- Closes the top of a 56 g toy quadcopter and guards four propellers from above, while letting their air through.
- Datum: centre of the four rotors; nose toward −y, x to the right for someone who faces the nose, z up from the ground. The front right rotor is thus the one at (44, −37).
- Frame below: joint at z 31.5; ducts at (±44, ±37), radii 29.7 inside and 30.5 outside; locating sockets of 1.6 mm at x −24 and 2.6 mm at x 24, y 0.
- Ring screws, 1.4 mm, from below, tips at z 34.3: radius 29.5, at −105° and 75° about the front right rotor, mirrored to the others.
- Body screws, 1.4 mm: (±9.1, −30.4) and (9.5, 33.2), through frame bosses that end at z 27.
- Propellers: 51 mm, blades up to z 32.1, hubs to 32.6.
- Light bars, 23 x 3.4 mm, lie half in this part at nose and tail, y ±46.
- Sensor boards, 24 x 8 x 0.8 mm, stand on edge in the frame at y ±37.6, tops at z 34.6; this part keeps them from rising.
- Flight board, z 30.6 to 31.4: a 3.6 mm hole at (−5.7, −8.2) passes this part's sprue stub.
- Frame's lap tongues, 2.8 mm wide, rise to z 32.8 inside this part's rings, at −42.1° and 17.9° about the front right rotor, mirrored to the others; this part's own tongues hang beside them.
- Loads: a light finger from above, walls at 1 m/s.
- Stay below z 50.
- 100,000 a year.

The part flies, so weight and toughness lead. I mould it in polypropylene with walls of about 0.8 mm, which bend in a bump.

Each grille has two rings and six spokes, 1.9 and 2.2 mm wide. A narrow keel deepens the middle ring to 2.0 mm and the spokes to 1.8 mm, for stiffness at little cost in air. The inner spokes stay about 4.4 mm above the blades. Spokes widen where they meet the rings.

No gap in the grille passes a child's finger of 8.6 mm. The rings have radii of 10.6 and 20.6 mm, which leaves 8.1 mm between them. The three inner spokes run on to a 4 mm button at the centre, about 3.7 mm above the propeller's hub, and leave openings for a finger of 7.7 mm at most. Rings at 9.4 and 21.1 mm round an open centre would save 0.3 g on the whole part, but leave gaps of 9.8 and 16.9 mm, and a finger would meet the blades about 5 mm below. As it is, a round fingertip stops about 2.8 mm above the blades, less what the grille bends under it; that bend is still to be measured on the first mouldings.

The ring screws end in slim columns that leave the blade tips a little over 2 mm. The rim swells over them to cover the points. Three bosses hang down to z 27 to meet the frame's. Pins of 1.4 and 2.4 mm fit the sockets one way only.

The windows round the rings open at the joint, so core and cavity form everything in a straight pull.

The part in CadQuery (millimetres):

```python
"""Top shell."""

from math import copysign, cos, degrees, radians, sin, tan
import cadquery as cq

ROTOR_X, ROTOR_Y = 44, 37
SPLIT = 31.5  # where the yellow shell meets the black frame
WALL = 0.8
DRAFT = 1
CAGE_R, DUCT_R, LIP_R = 30.5, 29.7, 27.9
DECK_TOP = 35.9
WAIST_X, WAIST_EDGE, ARM_ROOM_X = 28, 33.8, 33
WINDOW_ANGLES, WINDOW_W = (-135, -75, -15, 45), 19.5  # angles about the front right rotor, from +x
WINDOW_TOP = 33.3
GRILLE_Z, GRILLE_T, RIB_W = 37.3, 1.05, 1.9
KEEL_DEPTH, KEEL_W = 0.95, 0.7  # the middle ring and the spokes run out below in a keel; with it the ring is 2 mm deep and the spokes 1.8
GRILLE_RINGS, GRILLE_BUTTON_R = (10.6, 20.6), 2  # the inner spokes meet in a button; no gap passes a child's finger, 8.6 mm
INNER_SPOKES, OUTER_SPOKES, SPOKE_W = (-106, 14, 126), (74, -44, -176), 2.2
SPOKE_BLEND = 0.9  # they widen by so much where they meet a ring
SPOKE_FOOT = (LIP_R + 0.8, DECK_TOP - GRILLE_T - 0.1)  # where an outer spoke enters the rim
CAGE_SCREWS, LUG_R, LUG_D, LUG_Z = (-105, 75), 29.5, 4, (28.3, 32.7)
CAGE_SEAT, SWELL_D = LUG_Z[0], 3  # each screw's head lies bare under its lug, and the rim swells over its tip
LAP_POSTS, LAP_W, LAP_H, LAP_GAP = (-45, 15), 2.8, 1.3, 0.12  # at the outer posts each ring laps inside the other
NOSE_X, NOSE_Y, NOSE_TIP, NOSE_R = 14.6, 45, 46.3, 80
CANOPY_PLAN = [(NOSE_X, -NOSE_Y), (18.6, -8, 5), (27.4, 1.5, 3), (27.4, 6), (13.8, 25, 12), (NOSE_X, NOSE_Y)]
CANOPY_LEAN = 9
CROWN = [(-48, 35.2, 0.3), (-30, 38.5, 0.7), (-10, 40.2, 1), (8, 40.4, 1), (28, 39.8, 0.6), (48, 38.7, -0.4)]  # y, height, fall 15 from the middle
NOSE_FACET = [(14.9, -30, 37.8), (9.4, -45, 35.7), (14.4, -45, 34.2)]
WING_FACET = [(16.4, -10, 39), (27.6, 4, 34.6), (16.6, 4, 39.3)]
PANEL_W, PANEL_Y, PANEL_DEPTH = 10, (-31, 3), 0.15
CANOPY_ROUND = 0.7
ARM_BLEND = [(-30, (16.6, 35.8), (15, 36.3)), (-20, (21, 35.8), (16, 37.6)), (-10, (24, 35.7), (17, 38)), (-2, (23.5, 34.6), (17.5, 37.8))]  # y, its foot and its top (x, z)
TAIL_RIDGE_X, TAIL_RIDGE = 10.8, [(30, 1.5, 39.4), (37, 3.6, 39.6), (43.6, 4.4, 39.6)]  # y, width, height
KEEL_BOTTOM = 25.2
FLOOR = KEEL_BOTTOM + WALL
BAR_W, BAR_H, BAR_POINT = 23, 3.4, 2
CHIN_SCREW = (9.1, -30.4)
SMALL_SCREW = (1.4, 6)
SMALL_PILOT = 1.1
BOSS_D = 3
CAGE_PILOT_END = CAGE_SEAT + SMALL_SCREW[1] + 0.5
BODY_SCREWS = [(-CHIN_SCREW[0], CHIN_SCREW[1]), CHIN_SCREW, (9.5, 33.2)]  # two hold the nose shut, and one the tail
BODY_SEAT, BODY_PILOT_END = FLOOR + 1, 37  # the shell's bosses stand on the frame's
PINS, PIN_L = [(-24, 1.4), (24, 2.4)], 2  # x and diameter: the shell fits one way only
SHELL_SPRUE_AT = (-5.7, -8.2)
SHELL_SPRUE_D = 3
SENSOR_BOARD, SENSOR_Y, SENSOR_Z = (24, 8, 0.8), 37.6, 30.6


def profile(corners, plane="XY", origin=(0, 0, 0)):
    """A closed wire through corners (u, v); a third number rounds that corner."""
    wire = cq.Workplane(plane, origin=origin)
    points = [cq.Vector(c[0], c[1]) for c in corners]
    for i, (corner, here) in enumerate(zip(corners, points)):
        start = here
        if len(corner) == 3:
            radius = corner[2]
            a = (points[i - 1] - here).normalized()
            b = (points[(i + 1) % len(points)] - here).normalized()
            spread = (a - b).Length
            reach = radius * (a + b).Length / spread
            start, end = here + a * reach, here + b * reach
            middle = here + (a + b).normalized() * (radius * (2 / spread - 1))
        wire = wire.lineTo(start.x, start.y) if i else wire.moveTo(start.x, start.y)
        if len(corner) == 3:
            wire = wire.threePointArc((middle.x, middle.y), (end.x, end.y))
    return wire.close()


def mirrored(half):
    """A whole outline from its right half."""
    return [*half, *[(-c[0], *c[1:]) for c in reversed(half) if c[0]]]


def inset(corners, by):
    """An anticlockwise outline moved inward."""
    moved = []
    for before, here, after in zip([corners[-1], *corners], corners, [*corners[1:], corners[0]]):
        a, b = (cq.Vector(p[1] - q[1], q[0] - p[0]).normalized() for p, q in ((before, here), (here, after)))
        shift = (a + b) * (by / (1 + a.dot(b)))
        moved.append((here[0] + shift.x, here[1] + shift.y, *[radius - by * copysign(1, a.cross(b).z) for radius in here[2:]]))
    return moved


def oblong(width, length, radius=0, x=0, y=0):
    return [(x + i * width / 2, y + j * length / 2, *[radius] * bool(radius)) for i, j in ((1, -1), (1, 1), (-1, 1), (-1, -1))]


def turned(corners, arc=360):
    """A section (r, z) revolved about Z."""
    return profile(corners, "XZ").revolve(arc, (0, 0, 0), (0, 1, 0))


def prism(corners, axis, start, end):
    """A section drawn across "x" (y, z) or "y" (x, z), extruded from start to end."""
    plane, origin, way = {"x": ("YZ", (start, 0, 0), 1), "y": ("XZ", (0, start, 0), -1)}[axis]
    return profile(corners, plane, origin).extrude(way * (end - start))


def lofted(sections, ruled=False):
    return cq.Workplane(obj=cq.Solid.makeLoft([section.val() for section in sections], ruled))


def tapered(corners, start, end, draft=DRAFT):
    """An anticlockwise plan extruded along Z, narrowing from start to end."""
    narrow = inset(corners, abs(end - start) * tan(radians(draft)))
    return lofted([profile(c, "XY", (0, 0, z)) for c, z in ((corners, start), (narrow, end))], ruled=True)


def peg(diameter, start, end, x=0, y=0, draft=DRAFT):
    """A round boss or core pin along Z, narrowing from start to end."""
    tip = diameter / 2 - abs(end - start) * tan(radians(draft))
    return turned([(0, start), (diameter / 2, start), (tip, end), (0, end)]).translate((x, y, 0))


def pilot(diameter, mouth, end, x=0, y=0):
    """A cored hole with a lead-in at its mouth."""
    way, radius = copysign(1, end - mouth), diameter / 2
    return turned([(0, mouth - way * 0.1), (radius + 0.35, mouth - way * 0.1), (radius + 0.02, mouth + way * 0.3), (radius - abs(end - mouth) * 0.009 + 0.02, end), (0, end)]).translate((x, y, 0))


def dowel(diameter, start, end, x=0, y=0):
    """A moulded pin with a chamfered tip."""
    return turned([(0, start), (diameter / 2, start), (diameter / 2 - 0.02, end - copysign(0.3, end - start)), (diameter / 2 - 0.3, end), (0, end)]).translate((x, y, 0))


def polar(radius, angle):
    return radius * cos(radians(angle)), radius * sin(radians(angle))


def group(*bodies):
    """Several bodies on one stack, not yet fused."""
    return cq.Workplane().newObject([solid for body in bodies for solid in body.solids().vals()])


def at_angles(body, angles):
    """Copies of a body turned about Z."""
    return group(*[body.rotate((0, 0, 0), (0, 0, 1), angle) for angle in angles])


def both_sides(*bodies):
    return group(*bodies, group(*bodies).mirror("YZ"))


def both_ends(*bodies):
    return group(*bodies, group(*bodies).mirror("XZ"))


def in_cages(*bodies):
    """Features drawn about the front right rotor, repeated in all four cages."""
    return both_ends(both_sides(group(*bodies).translate((ROTOR_X, -ROTOR_Y, 0))))


def facet(points, drop=0):
    """What a flat through three points cuts away."""
    a, b, c = (cq.Vector(*p) for p in points)
    normal = (b - a).cross(c - a).normalized()
    normal = normal * copysign(1, normal.z)
    return cq.Workplane(cq.Plane(origin=a - normal * drop, normal=normal)).rect(140, 140).extrude(30)


def deck(rim):
    """The four cages as solid discs and the arms between them, all with one rim section (r, z)."""
    section = [(0, rim[0][1]), *rim, (0, rim[-1][1])]
    return in_cages(turned(section, 270).rotate((0, 0, 0), (0, 0, 1), 180), prism(section, "x", -ROTOR_X, 0))


def nose_plan(side):
    return mirrored([(0, -NOSE_TIP, NOSE_R), *side, (0, NOSE_TIP, NOSE_R)])


def bar_outline(grow=0):
    """The light bar's pointed face (x, z)."""
    tip, flat, half = BAR_W / 2, BAR_W / 2 - BAR_POINT, BAR_H / 2
    return inset(mirrored([(flat, SPLIT - half), (tip, SPLIT), (flat, SPLIT + half)]), -grow)


def bar_notches():
    return both_ends(prism(bar_outline(0.08), "y", -NOSE_TIP - 1, -NOSE_Y + 1.4))


def cage_windows(edge):
    """Openings round the cages, from the split to one ring's edge."""
    section = mirrored([(WINDOW_W / 2 + 0.3, SPLIT - copysign(0.5, edge - SPLIT)), (WINDOW_W / 2 - 0.3, edge, 0.9)])
    return in_cages(at_angles(prism(section, "x", LIP_R - 2, CAGE_R + 2), WINDOW_ANGLES))


CAGE_SCREW_AT = [polar(LUG_R, angle) for angle in CAGE_SCREWS]
LAP_FACE, LAP_BACK = DUCT_R - LAP_GAP, DUCT_R - LAP_GAP - WALL


def laps(way, root):
    """Tongues that reach up (way 1) or down (-1) past the split, side by side with the other ring's."""
    tip = SPLIT + way * LAP_H
    section = [*root, (DUCT_R + 0.2, SPLIT), (LAP_FACE, SPLIT), (LAP_FACE - 0.1, tip - way * 0.4), (LAP_FACE - 0.35, tip), (LAP_BACK, tip)]
    tongue = prism(section, "y", -LAP_W, LAP_W).intersect(tapered(oblong(6, LAP_W, x=DUCT_R), root[0][1] - way, tip + way, 0.6))
    return in_cages(at_angles(tongue, [angle + way * degrees((LAP_W / 2 + LAP_GAP) / DUCT_R) for angle in LAP_POSTS]))


def crown(drop):
    """All that lies under the canopy's arched top."""
    sections = []
    for y, height, fall in CROWN:
        edge = height - drop - 4 * fall
        sections.append(
            cq.Workplane("XZ", origin=(0, y, 0))
            .moveTo(30, edge)
            .threePointArc((0, height - drop), (-30, edge))
            .lineTo(-30, SPLIT - 2)
            .lineTo(30, SPLIT - 2)
            .close()
        )
    return lofted(sections)


def canopy(wall=0):
    """The raised spine with its swept wings; with a wall, the room under it."""
    spine = (
        tapered(inset(nose_plan(CANOPY_PLAN), wall), SPLIT, SPLIT + 9.5, CANOPY_LEAN)
        .intersect(crown(wall * 1.1))
        .cut(both_sides(facet(NOSE_FACET, wall), facet(WING_FACET, wall)))
    )
    if not wall:
        top = [edge for face in spine.faces().vals() if face.normalAt().z > 0.7 for edge in face.Edges()]
        outline = [edge for edge in top if sum(edge.isSame(other) for other in top) == 1]
        spine = spine.newObject(outline).fillet(CANOPY_ROUND)
    return spine


def arm_blends(wall=0):
    """The hollow sweep from each front arm up to the canopy; with a wall, the room under it."""
    sections = []
    for y, foot, top in ARM_BLEND:
        foot, top = (cq.Vector(x - wall * 0.3, z - wall) for x, z in (foot, top))
        sections.append(
            cq.Workplane("XZ", origin=(0, y, 0))
            .moveTo(foot.x, foot.y)
            .sagittaArc((top.x, top.y), (top - foot).Length / 14)
            .lineTo(top.x - 1.5, top.y)
            .lineTo(top.x - 1.5, SPLIT + 1.5)
            .lineTo(foot.x, SPLIT + 1.5)
            .close()
        )
    return both_sides(lofted(sections))


def tail_ridges():
    """A low ridge rises along each edge of the tail."""
    return both_sides(lofted([
        cq.Workplane("XZ", origin=(0, y, 0)).moveTo(TAIL_RIDGE_X, height - width / 8).ellipse(width / 2, width / 8)
        for y, width, height in TAIL_RIDGE
    ]))


def upper_rim(wall=0):
    return [(CAGE_R - wall, SPLIT), (CAGE_R - wall - 0.25, DECK_TOP - wall, 2.2 - wall)]


def upper_waist(wall=0):
    return prism(mirrored([(WAIST_X - wall, SPLIT), (WAIST_X - wall - 0.2, WAIST_EDGE - wall * 0.8), (19, DECK_TOP - wall - 0.1)]), "y", -10, 10)


def shell_posts(top=SPLIT + 10):
    """Bosses for the body's screws and the sprue's stub, from top down to the frame's bosses."""
    posts = [(BOSS_D - 0.2, *place) for place in BODY_SCREWS] + [(SHELL_SPRUE_D - 0.25, *SHELL_SPRUE_AT)]
    return group(*[peg(diameter, BODY_SEAT, top, x, y, -0.55) for diameter, x, y in posts])


def shell_room():
    """The hollow between the four duct walls, less what hangs in it."""
    arm = [(ROTOR_Y - r, *rest) for r, *rest in upper_rim(WALL)] + [(ROTOR_Y, DECK_TOP - WALL), (ROTOR_Y, SPLIT)]
    keeper = tapered(oblong(WALL + 0.1, 3, x=8, y=SENSOR_Y + 0.4), SPLIT + 8, SENSOR_Z + SENSOR_BOARD[1] / 2 + 0.3, 0.6)
    room = (
        both_ends(prism(arm, "x", -ARM_ROOM_X, ARM_ROOM_X))
        .combine()
        .union(group(upper_waist(WALL), canopy(WALL), arm_blends(WALL + 0.2)))
        .cut(in_cages(peg(2 * CAGE_R - 0.1, SPLIT - 1, SPLIT + 11, draft=-DRAFT)))
        .cut(both_ends(both_sides(keeper)))
        .cut(group(*[peg(diameter + 1, SPLIT + 6, SPLIT, x) for x, diameter in PINS], shell_posts()))
    )
    return cq.Workplane(obj=max(room.solids().vals(), key=lambda solid: solid.Volume()))


def upper_duct(cap):
    """Inside of a yellow ring up to its lip; cap closes the section above."""
    under_lip = DECK_TOP - WALL - 0.1
    columns = [peg(2 * SMALL_SCREW[0] + 0.1, DECK_TOP - 0.2, SPLIT - 1.5, x, y, 0.55) for x, y in CAGE_SCREW_AT]  # round the screws
    return turned([(0, SPLIT - 1), (DUCT_R + 0.05, SPLIT - 1), (DUCT_R - 0.2, under_lip, 1.3), (LIP_R, under_lip), *cap]).cut(group(*columns))


def rib_section(width, height, centre=0, keel=KEEL_DEPTH):
    left, right = centre - width / 2, centre + width / 2
    under = [(centre + side * KEEL_W / 2, GRILLE_Z - keel) for side in (-1, 1) if keel]
    return [(left, GRILLE_Z), *under, (right, GRILLE_Z), (right - 0.05, GRILLE_Z + height, 0.6), (left + 0.05, GRILLE_Z + height, 0.6)]


def spoke(rows, slope=0):
    """Along +x through rows (radius, width); it falls by slope from the first."""
    return lofted([
        profile(rib_section(width, GRILLE_T - 0.1, keel=KEEL_DEPTH - 0.1), "YZ", (r, 0, slope * (rows[0][0] - r)))
        for r, width in rows
    ], ruled=True)


def grille():
    (inner, middle), wide, run = GRILLE_RINGS, SPOKE_W + 2 * SPOKE_BLEND, RIB_W / 2 + SPOKE_BLEND
    level = spoke([(GRILLE_BUTTON_R / 2, SPOKE_W), (inner - run, SPOKE_W), (inner, wide), (inner + run, SPOKE_W), (middle - run, SPOKE_W), (middle, wide)])
    low, top = GRILLE_Z - KEEL_DEPTH, GRILLE_Z + GRILLE_T
    sloping = spoke([(middle + 0.2, wide), (middle + run, SPOKE_W), (DUCT_R + 0.05, SPOKE_W)], (GRILLE_Z - SPOKE_FOOT[1]) / (SPOKE_FOOT[0] - middle - 0.2))
    sloping = sloping.cut(prism([(LIP_R + 0.2, DECK_TOP + 0.1), (CAGE_R, DECK_TOP - 1.8), (CAGE_R, DECK_TOP + 0.1)], "y", -SPOKE_W, SPOKE_W))
    button = turned([(0, low), (GRILLE_BUTTON_R - 0.3, low), (GRILLE_BUTTON_R, GRILLE_Z), (GRILLE_BUTTON_R - 0.05, top, 0.6), (0, top)])
    return (
        turned(rib_section(RIB_W, GRILLE_T, inner, 0))
        .union(turned(rib_section(RIB_W, GRILLE_T, middle, KEEL_DEPTH)))
        .union(button)
        .union(at_angles(level, INNER_SPOKES))
        .union(at_angles(sloping, OUTER_SPOKES))
    )


def cage_pilot(x, y):
    """It narrows round the screw's point, to stay inside the rim."""
    point = CAGE_PILOT_END - 1.4
    return pilot(SMALL_PILOT, SPLIT, point, x, y).union(peg(SMALL_PILOT, point, CAGE_PILOT_END, x, y, 10))


def body_pilots():
    return group(*[pilot(SMALL_PILOT, BODY_SEAT, BODY_PILOT_END, x, y) for x, y in BODY_SCREWS])


def make_top_shell():
    swell = [(SWELL_D / 2, LUG_Z[1]), (SWELL_D / 2 - 0.1, DECK_TOP - 0.3, 1.1), (0, DECK_TOP - 0.3)]
    lug = turned([(0, SPLIT), (LUG_D / 2, SPLIT), (LUG_D / 2 - 0.05, LUG_Z[1], 0.3), *swell]).translate((LUG_R, 0, 0))
    panel = tapered(oblong(PANEL_W, PANEL_Y[1] - PANEL_Y[0], 1.5, y=sum(PANEL_Y) / 2), SPLIT + 10, SPLIT + 5, 10).cut(crown(PANEL_DEPTH))
    return (
        deck(upper_rim())
        .combine()
        .union(group(upper_waist(), canopy()))
        .union(group(arm_blends(), tail_ridges()))
        .cut(panel)
        .union(in_cages(at_angles(lug, CAGE_SCREWS)))
        .cut(shell_room())
        .cut(in_cages(upper_duct([(LIP_R + 0.05, DECK_TOP + 1), (0, DECK_TOP + 1)])))
        .cut(group(cage_windows(WINDOW_TOP), bar_notches()))
        .union(in_cages(grille()))
        .union(laps(-1, [(LAP_BACK - 0.1, DECK_TOP - 0.6), (LAP_BACK + 0.2, DECK_TOP - 0.6), (DUCT_R + 0.2, DECK_TOP - 1.6)]))
        .union(group(shell_posts(SPLIT + 0.5), *[dowel(diameter, SPLIT, SPLIT - PIN_L, x) for x, diameter in PINS]))
        .cut(in_cages(*[cage_pilot(x, y) for x, y in CAGE_SCREW_AT]))
        .cut(body_pilots())
    )


result = make_top_shell()
```
